When a contactor's case is closed, its coil has to connect itself to the terminals. This lead does that: the coil's wire, 0.095 mm, is soldered to one end, and the other end presses on a terminal's blade.

The lead is moulded into a plastic bar, 2.8 wide and 2.4 deep. Datum is the middle of that section, in the lead's own centre plane; the bar ends 2.8 above that plane. The blade's face to press on looks away from the bar and lies 7.3 to the right. The blade is 4.2 wide, centred on the plane. It arrives from the front and stops 6.3 in front of the datum. On the way, the lead passes a window 4 wide, open from 5.5 to 11.1 right.

Press with at least 2 N, for years, in a warm cabinet. The current is 20 mA, with a brief 0.14 A at switch-on. Two per unit, 600,000 a year.

A contact that must press for years needs a spring metal that also conducts and solders: phosphor bronze, 0.4 mm thick, formed in a progressive die and silver-plated.

A foot 7.8 mm long runs out as far as the blade's far face. There the strip, 3 mm wide, turns forwards into a leg that leans back 10° against the blade's far face. Foot and leg bend together, at about 3 N/mm. Formed at 10°, the leg would touch the blade and press with 0 N, where 2 N is needed. So it is formed at 17.7°, which sets its crest 0.9 mm too far over, 6.4 mm from the datum and still 0.9 mm inside the window's edge. The blade pushes it back to about 10°, and it presses with about 2.6 N. The program draws the lead free, as the die forms it. Stress in the foot is about 2.6 x 8 / 0.08 = 260 MPa, well within spring temper.

Beyond the crest, a 2.4 mm ramp turns away and guides the arriving blade in. On the free lead, the ramp's end stands 0.6 mm beyond the blade's far face, so the blade lands on the ramp. Inside radii are 1.2 mm, three thicknesses.

A cross bar, 14 x 0.8 mm, keys the lead in the plastic. Its outer end stands 4.2 mm clear of the bar as a solder tag.

CAD program (FreeCAD, mm):

```python
"""Coil lead. A leaf spring on a cross bar, of which one end is the solder tag and the other keys it in the bobbin.

Drawn free, as the die forms it; the blade pushes its crest 0.9 away from the bar.
Right is -y, forwards +z and up +x; the brief's datum lies at (0, -0.6, 0.2).
"""

import FreeCAD as App
import Part
from FreeCAD import Vector
from math import copysign, cos, radians, sin

FIT = 0.1
PITCH = 8.6
BAYS = [PITCH * i for i in range(-2, 3)]
COIL_X = BAYS[4]
STRIP_T = 1
BLADE_X = -3
FIXED_X = BLADE_X + STRIP_T
BOBBIN_X = (-14.8, 7.2)
LEAD_X = BOBBIN_X[1] + FIT
LEAD_W, LEAD_T, LEAD_R, LEAD_LEG, LEAD_LEAN = 3, 0.4, 1.2, 6.2, 10
FREE_LEAN = 17.7  # the blade pushes the leg back to LEAD_LEAN, for which the foot's length is reckoned
RAMP_L = 2.4
RAMP_ANGLE = 50
TAG_L = 7
TAG_W = 0.8
LEAD_FOOT = (COIL_X + FIXED_X - LEAD_X + LEAD_T / 2 + LEAD_LEG * sin(radians(LEAD_LEAN))
             + (LEAD_R + LEAD_T / 2) * (1 - 2 * cos(radians(LEAD_LEAN))))


def along(heading):
    """Unit vector in the YZ plane, at an angle from +y towards +z."""
    return Vector(0, cos(radians(heading)), sin(radians(heading)))


def strip_side(offset):
    """Edges of one side of the bent strip, at an offset to the left of its centre line."""
    heading = 180
    start = Vector(-LEAD_W / 2, 0, LEAD_T / 2)
    end = start + along(heading) * LEAD_FOOT
    shift = along(heading + 90) * offset
    edges = [Part.LineSegment(start + shift, end + shift).toShape()]
    for angle, length in ((-90 - FREE_LEAN, LEAD_LEG), (RAMP_ANGLE, RAMP_L)):
        radius = copysign(LEAD_R + LEAD_T / 2, angle)  # positive turns left
        centre = end + along(heading + 90) * radius
        a, b, c = [centre - along(heading + 90 + turn) * (radius - offset) for turn in (0, angle / 2, angle)]
        edges.append(Part.Arc(a, b, c).toShape())
        heading += angle
        start = centre - along(heading + 90) * radius
        end = start + along(heading) * length
        edges.append(Part.LineSegment(c, c + along(heading) * length).toShape())
    return edges


left = strip_side(LEAD_T / 2)
right = strip_side(-LEAD_T / 2)
foot, tip = [Part.LineSegment(left[i].Vertexes[i].Point, right[i].Vertexes[i].Point).toShape() for i in (0, -1)]
profile = Part.Face(Part.Wire(left + [tip] + right[::-1] + [foot]))
lead = profile.extrude(Vector(LEAD_W, 0, 0))
tag = Part.makeBox(2 * TAG_L, TAG_W, LEAD_T, Vector(-TAG_L, -TAG_W, 0))
lead = lead.fuse(tag).removeSplitter()

result = lead
Part.show(result)
```
